Join a ball nut to the slide of a linear axis: 400 N, reversed at every stroke, 3,000 parts a year. x from the slide's middle, y and z from the screw's axis and the base; the screw is at z 22.5.

The nut is 22 across, x -15 to 9, with a keyway for a 3 mm pin on top at x 3. It needs 0.3 mm of sideways room until an M26x1 ring, 8 long, clamps it with 3 kN. All this travels in a 31 mm bore. The way out is a 7.5 mm slot at y -0.5, up to z 41.5; from there up to z 44 it widens to a 12 mm groove. A seal strip 1 mm thick passes above you, under a roof at z 52.3.

The slide's seat is at z 52.3, in a pocket 50 long from y -17.8, with M3 threads at x ±20.5 and 4 mm dowel holes at ±13.5, y -13. Screws go in from below. Grease arrives there at x -8, y -10.1 and must reach the nut's top. Two plastic strip guides plug in at x ±18.5 with 3.1 mm pegs.

Seen from the end, the part is a ring, a fin, a bridge and a head. That is one section, so it is extruded in 6061-T6, then milled and anodised.

The fin is 6 mm thick, 0.75 mm clear in the slot each side. The bridge is 6.2 mm thick and 49 mm long. The thrust acts 25.2 mm below its middle and twists it with 10 N m, about 17 MPa in shear. The corner under it has a 3 mm radius, because the load reverses there.

The sleeve is 29.6 mm across and cut back to 34 mm, so a key can pass its ends to the M3 screws. Inside, the nut has a 22.6 mm room, a 2 mm shoulder and the ring's thread, all cut in one set-up. Under 3 kN the shoulder sees about 21 MPa in shear.

The pin goes down the fin into a seat reamed 2.98 mm, so its fit alone holds it. Grease runs down the head, across the bridge and down the fin in 2.05 mm bores; M2.5 plugs close the two open ends.

The part in build123d (millimetres):

```python
"""Driver."""

import math
from build123d import *

AXIS_Z = 22.5  # the screw above the base
BREAK = 0.3  # chamfer on edges and at the mouths of holes
CLEAR = {1.6: 1.8, 3: 3.4, 4: 4.5}
COUNTERBORE = {1.6: 3.2, 3: 6, 4: 8}
DRILL_POINT, JIG_POINT = 140, 118  # carbide drills on the mill, steel drills in a jig
PROFILE_R = 0.5
BAND_Y = -0.5
TUNNEL_TOP = 52.3
BAND_POCKET_Y = -7.4
FEED_X, FEED_Y, FEED_D, FEED_Z = -8, -10.1, 2.05, 46.7  # down the driver's head, across it and down its fin
PLUG_M = 2.5
PLUG_THREAD = 4.3
RING_M = 26
RING_PITCH = 1
TAP_ROOM = 1.5 * RING_PITCH
RING_DRAW = 0.5
SHOULDER_D = 18
NUT_D = 22
NUT_L = 24
NUT_X0 = -15
NUT_FLOAT = 0.3  # the nut's room to each side, until the ring is tightened
NUT_ROOM_D, NUT_X1 = NUT_D + 2 * NUT_FLOAT, NUT_X0 + NUT_L
NUT_CORE_X = NUT_X1 - RING_DRAW
KEY_X = 3
KEY_D = 3
KEY_TOP = 40
KEY_SEAT_D = KEY_D - 0.02  # reamed under size: only its fit holds the pin against the grease, and when the axis hangs overhead
DRIVER_L = 49  # fin, bridge and head; only the sleeve is cut back, to let a key reach the screws
SLEEVE_D, SLEEVE_L, SLEEVE_LEAD, SLEEVE_LEAD_ARC = 29.6, 34, 0.8, 300
FIN_T, FIN_R, FIN_Z0 = 6, 1, 38.5
BRIDGE_Z0, BRIDGE_TOP, BRIDGE_R = 44.6, 50.8, 3  # the thrust twists it with 10 N m, reversed at every stroke; no corner sees more than three quarters of the alloy's fatigue strength
HEAD_Y0, HEAD_Y1, HEAD_MID = -17, BAND_POCKET_Y, -13
DRIVER_M = 3
DRIVER_DX = 41
DRIVER_SINK = 3.2
DRIVER_DOWEL_D = 4
DRIVER_DOWEL_DX = 27
DRIVER_DOWEL_DEEP = 6
PEG_X = 18.5
PEG_D = 3
PEG_HOLE_DEEP = 5.5
GUIDE_W = 5
GUIDE_T = 1.2
GUIDE_PLAY = 0.2
GUIDE_X0 = 15
DECK_Z, DECK_R = BRIDGE_TOP - GUIDE_T, 2  # the guides' seats: their decks lie flush with the bridge


def face_at(point, normal):
    """A place on a face, with z pointing out of the metal."""
    return Plane(point, z_dir=normal).location


def bore(d, depth, mouth=0.0, point=0):
    """The room of a hole that goes down from z = 0, with a chamfer at its mouth and a drill's point of that angle."""
    tip = d / 2 / math.tan(math.radians(point / 2)) if point else 0
    rim = [(d / 2 + mouth, 0), (d / 2, -mouth)] if mouth else [(d / 2, 0)]
    with BuildPart(mode=Mode.PRIVATE) as room:
        with BuildSketch(Plane.XZ):
            Polygon((0, 0), *rim, (d / 2, -depth), (0, -depth - tip), align=None)
        revolve(axis=Axis.Z)
    return room.part


def cut_holes(places, *rooms):
    """Takes these rooms out of the part that is being built, at each place."""
    for room in rooms:
        add([place * room for place in places], mode=Mode.SUBTRACT)


def driver_section(stock=0.0, hole=SHOULDER_D):
    """The extruded section. Stock is what the die leaves on the head's face."""
    fin0, fin1 = BAND_Y - FIN_T / 2, BAND_Y + FIN_T / 2
    with BuildSketch() as section:
        with Locations((0, AXIS_Z)):
            Circle(SLEEVE_D / 2)
        Polygon((fin1, AXIS_Z), (fin1, BRIDGE_TOP), (HEAD_Y1, BRIDGE_TOP), (HEAD_Y1, TUNNEL_TOP + stock), (HEAD_Y0, TUNNEL_TOP + stock), (HEAD_Y0, BRIDGE_Z0),
                (fin0, BRIDGE_Z0), (fin0, AXIS_Z), align=None)
        fillet(section.vertices().filter_by(lambda v: AXIS_Z + 1 < v.Y < BRIDGE_Z0 - 1), FIN_R)
        fillet(section.vertices().sort_by_distance((fin0, BRIDGE_Z0))[0], BRIDGE_R)
        fillet(section.vertices().sort_by_distance((HEAD_Y1, BRIDGE_TOP))[0], FIN_R)
        fillet([section.vertices().sort_by_distance(at)[0] for at in ((fin1, BRIDGE_TOP), (HEAD_Y0, BRIDGE_Z0))], PROFILE_R)
        with Locations((0, AXIS_Z)):
            Circle(hole / 2, mode=Mode.SUBTRACT)
    return section.sketch


section, end, rim = driver_section(), SLEEVE_L / 2, SLEEVE_D / 2
with BuildPart() as driver:
    with BuildSketch(Plane.YZ):
        add(section)
    extrude(amount=DRIVER_L / 2, both=True)
    with BuildSketch(Plane.XZ):  # the sleeve is cut back, and its rims lead it into the profile
        with Locations((end, FIN_Z0)):
            RectangleRounded(DRIVER_L / 2, FIN_Z0, FIN_R, align=(Align.MIN, Align.MAX))
        mirror(about=Plane.YZ)
    extrude(amount=SLEEVE_D, both=True, mode=Mode.SUBTRACT)
    with BuildSketch(Plane(Location((0, 0, AXIS_Z), (270 - SLEEVE_LEAD_ARC / 2, 0, 0)))):
        Polygon((end, rim - SLEEVE_LEAD), (end, rim + 0.2), (end - SLEEVE_LEAD - 0.2, rim + 0.2), align=None)
        mirror(about=Plane.YZ)
    revolve(axis=Axis((0, 0, AXIS_Z), (1, 0, 0)), revolution_arc=SLEEVE_LEAD_ARC, mode=Mode.SUBTRACT)
    # the lock ring's thread, and the nut's room
    cut_holes([face_at((end, 0, AXIS_Z), (1, 0, 0))], bore(RING_M, end - NUT_CORE_X - TAP_ROOM, BREAK), bore(RING_M - RING_PITCH, end - NUT_CORE_X))
    cut_holes([face_at((NUT_CORE_X, 0, AXIS_Z), (1, 0, 0))], bore(NUT_ROOM_D, NUT_CORE_X - NUT_X0, BREAK))
    # the head's screws and dowels
    cut_holes([face_at((s * DRIVER_DX / 2, HEAD_MID, BRIDGE_Z0), (0, 0, -1)) for s in (-1, 1)], bore(COUNTERBORE[DRIVER_M], DRIVER_SINK), bore(CLEAR[DRIVER_M], TUNNEL_TOP - BRIDGE_Z0))
    cut_holes([Location((s * DRIVER_DOWEL_DX / 2, HEAD_MID, TUNNEL_TOP)) for s in (-1, 1)], bore(DRIVER_DOWEL_D, DRIVER_DOWEL_DEEP, BREAK, DRILL_POINT))
    # on the fin: the guides' seats and pegs, and the nut's pin
    with BuildSketch(Plane.XY.offset(DECK_Z)):
        with Locations((GUIDE_X0 - DECK_R, BAND_Y - GUIDE_W / 2 - GUIDE_PLAY)):
            RectangleRounded(DRIVER_L / 2, 2 * FIN_T, DECK_R, align=Align.MIN)
        mirror(about=Plane.YZ)
    extrude(amount=BRIDGE_TOP - DECK_Z, mode=Mode.SUBTRACT)
    cut_holes([Location((s * PEG_X, BAND_Y, DECK_Z)) for s in (-1, 1)], bore(PEG_D, PEG_HOLE_DEEP, BREAK, DRILL_POINT))
    cut_holes([Location((KEY_X, BAND_Y, BRIDGE_TOP))], bore(CLEAR[KEY_D], BRIDGE_TOP - KEY_TOP, BREAK, DRILL_POINT), bore(KEY_SEAT_D, BRIDGE_TOP - AXIS_Z))
    # the grease's way
    cut_holes([Location((FEED_X, FEED_Y, TUNNEL_TOP))], bore(FEED_D, TUNNEL_TOP - FEED_Z, point=DRILL_POINT))
    cut_holes([face_at((FEED_X, HEAD_Y0, FEED_Z), (0, -1, 0))], bore(PLUG_M, PLUG_THREAD), bore(FEED_D, BAND_Y - HEAD_Y0, point=JIG_POINT))
    cut_holes([Location((FEED_X, BAND_Y, BRIDGE_TOP))], bore(PLUG_M, PLUG_THREAD), bore(FEED_D, BRIDGE_TOP - AXIS_Z))

result = driver.part
```
